This is the body of a three-finger robot hand holding 4 kg; 50 a year. Positions are (x, y) from the tool axis, heights from the tool face.

Below, an adapter seats it at 11 mm with a spigot of 82.96 × 6 mm and radial M3 threads at 60, 180 and 300°, 14 mm up. Palm and fingers stand at 33 mm; gears turn up to 25.5 mm.
- finger bushes, 10 mm outside, 7 mm long: (0, ±25)
- motor, 13 mm: (−8.9, 0)
- gear pivots, M3: (10.5, ±8)
- palm screws, M3: (−1, −9), (16, 12.5)
- thumb screws, M3: (32, ±9)
- board posts, M2.5: (−26.8, 15.5), (26.8, −15.5)
- motor leads, 4 mm: (−13.8, −9.3), (−16, 12.5)

An M8 × 0.5 cable socket leaves sideways at −42°, 21.5 mm up, which is the lower side in use.

Nearly everything meets at one level, so the part is a thick deck with a skirt: an inverted cup, turned from 6061 and then drilled and reamed from the deck. At 50 a year no casting pattern is worth having.

The deck runs from 26 to 33 mm. That clears the gears by 0.5 mm and gives the finger bushes their full 7 mm. Pivots and board posts thread straight into it. The two palm screws sink into 6.5 mm counterbores on the gear side.

The skirt is 89 mm outside with a 3 mm wall. Its 83 mm bore slides over the adapter with 0.04 mm of play, and three 3.4 mm holes take the radial screws, so the hand comes off without disturbing anything inside. The socket has a tapped M8 × 0.5 hole with an 11.5 mm flat for its flange. A blind recess of 11 × 6 mm lies at 0°.

CAD program (build123d, mm):

```python
"""Right hand shell."""

import math
from build123d import *

CLEAR = {2: 2.4, 2.5: 2.9, 3: 3.4, 4: 4.5, 5: 5.5, 6: 6.6, 8: 9}  # ISO 273 clearance holes
SINK = {2.5: 5.2, 3: 6.5, 4: 8.2, 5: 10.2, 6: 11.5}  # counterbores
LEAD_IN = 0.5  # chamfer of bores and spigots
HAND_D = 89
HAND_SEAM = 11
HAND_LAP = 6
HAND_BORE = 83
DECK_UNDER = 26
DECK = 33
PALM_W = 40
PALM_POST = 33
PALM_SCREWS, PALM_SINK, THUMB_SCREWS = ((-1, -9), (16, 12.5)), 3.3, ((32, -9), (32, 9))
SPREAD_Y = 25
HAND_MOTOR_D = 13
HAND_MODULE = 0.5
SPREAD_TEETH = 48
PINION_TEETH = 32
SPREAD_SHAFT = 8
MOTOR_PINION_TEETH = 18
REDUCTION_TEETH = 66
PINION_Y = HAND_MODULE * PINION_TEETH / 2
PINION_X = math.sqrt((HAND_MODULE * (SPREAD_TEETH + PINION_TEETH) / 2) ** 2 - (SPREAD_Y - PINION_Y) ** 2)
SPREAD_MOTOR_X = PINION_X - math.sqrt((HAND_MODULE * (MOTOR_PINION_TEETH + REDUCTION_TEETH) / 2) ** 2 - PINION_Y ** 2)
HAND_BOARD_PCD = 62
HAND_BOARD_AT = 150
PALM_WIRES_R = 10.5
PALM_WIRES_AT = -118
WIRE_WAY = 5
OUTLET_Z, OUTLET_AT, SERVICE_WINDOW = 21.5, {"left": 42, "right": -42}, (11, 6)
ON_BASE = (Align.CENTER, Align.CENTER, Align.MIN)
HERE, FLIP = Location(), Rot(180, 0, 0)
CUT = Mode.SUBTRACT


def polar(radius, angle, z=0):
    return Rot(0, 0, angle) * Pos(radius, 0, z)


def bolt_circle(pcd, count, z=0, start=0):
    return [polar(pcd / 2, start + 360 * k / count, z) for k in range(count)]


def radial(radius, angle, z):
    """A place on a round wall, its z pointing outward."""
    return polar(radius, angle, z) * Rot(0, 90, 0)


def lifted(places, by):
    return [place * Pos(0, 0, by) for place in places]


def flipped(places):
    return [place * FLIP for place in places]


def turned(*section, mode=Mode.ADD):
    """Revolves about z the closed section of corners (diameter, z) or (diameter, z, chamfer)."""
    spots, points = [Vector(c[0] / 2, c[1]) for c in section], []
    for k, (corner, spot) in enumerate(zip(section, spots)):
        beside = (spots[k - 1], spots[(k + 1) % len(spots)])
        points += [spot + (other - spot).normalized() * corner[2] for other in beside] if len(corner) > 2 else [spot]
    with BuildSketch(Plane.XZ) as half:
        Polygon(*[(p.X, p.Y) for p in points], align=None)
    revolve(half.sketch, Axis.Z, mode=mode)


def rod(d, start, end, places=(HERE,), mode=Mode.ADD):
    with Locations(*lifted(places, min(start, end))):
        Cylinder(d / 2, abs(end - start), align=ON_BASE, mode=mode)


def slab(width, length, start, end, radius=0, places=(HERE,), mode=Mode.ADD):
    with BuildSketch(*[Plane(place) for place in lifted(places, start)]) as plan:
        RectangleRounded(width, length, radius) if radius else Rectangle(width, length)
    for face in plan.sketch.faces():
        extrude(face, end - start, mode=mode)


def drilled(places, d, depth, above=0):
    """Holes run along -z of their places, as the screws in them do."""
    rod(d, above, -depth, places, CUT)


HAND_OUTLETS = {side: radial(HAND_D / 2 - 0.4, angle, OUTLET_Z) for side, angle in OUTLET_AT.items()}
HAND_WINDOW = radial(HAND_D / 2, 0, OUTLET_Z) * Rot(0, 0, 90)
SPREAD_AXES = (Pos(0, SPREAD_Y), Pos(0, -SPREAD_Y))
PINION, IDLER, SPREAD_MOTOR = Pos(PINION_X, PINION_Y), Pos(PINION_X, -PINION_Y), Pos(SPREAD_MOTOR_X, 0)
PALM_WIRES, THUMB_WIRES = SPREAD_MOTOR * polar(PALM_WIRES_R, PALM_WIRES_AT), Pos(4 - PALM_W / 2, PALM_POST / 2 - 4)


def hand_board_posts(z):
    return flipped(bolt_circle(HAND_BOARD_PCD, 2, z, HAND_BOARD_AT))


def shell_screws(radius):
    return [radial(radius, angle, HAND_SEAM + HAND_LAP / 2) for angle in (60, 180, 300)]


side = "right"

with BuildPart() as shell:
    turned((0, DECK_UNDER), (HAND_BORE, DECK_UNDER), (HAND_BORE, HAND_SEAM, LEAD_IN), (HAND_D, HAND_SEAM, 0.3), (HAND_D, DECK, 1), (0, DECK))
    rod(SPREAD_SHAFT + 2, DECK_UNDER, DECK, SPREAD_AXES, CUT)
    rod(CLEAR[3], DECK_UNDER, DECK, [Pos(*spot) for spot in PALM_SCREWS + THUMB_SCREWS], CUT)
    rod(SINK[3], DECK_UNDER, DECK_UNDER + PALM_SINK, [Pos(*spot) for spot in PALM_SCREWS], CUT)
    rod(HAND_MOTOR_D, DECK_UNDER, DECK, [SPREAD_MOTOR], CUT)
    rod(3, DECK_UNDER, DECK, [PINION, IDLER], CUT)
    rod(WIRE_WAY - 0.5, DECK_UNDER, DECK, [PALM_WIRES, THUMB_WIRES], CUT)
    drilled(hand_board_posts(DECK_UNDER), 2.5, DECK - DECK_UNDER)
    drilled(shell_screws(HAND_D / 2), CLEAR[3], 4)
    drilled([HAND_OUTLETS[side]], 8, 4)
    drilled([HAND_OUTLETS[side]], 11.5, 0, above=2)
    slab(*SERVICE_WINDOW, 0, -2, 1.7, [HAND_WINDOW], CUT)  # a blind recess

result = shell.part
```
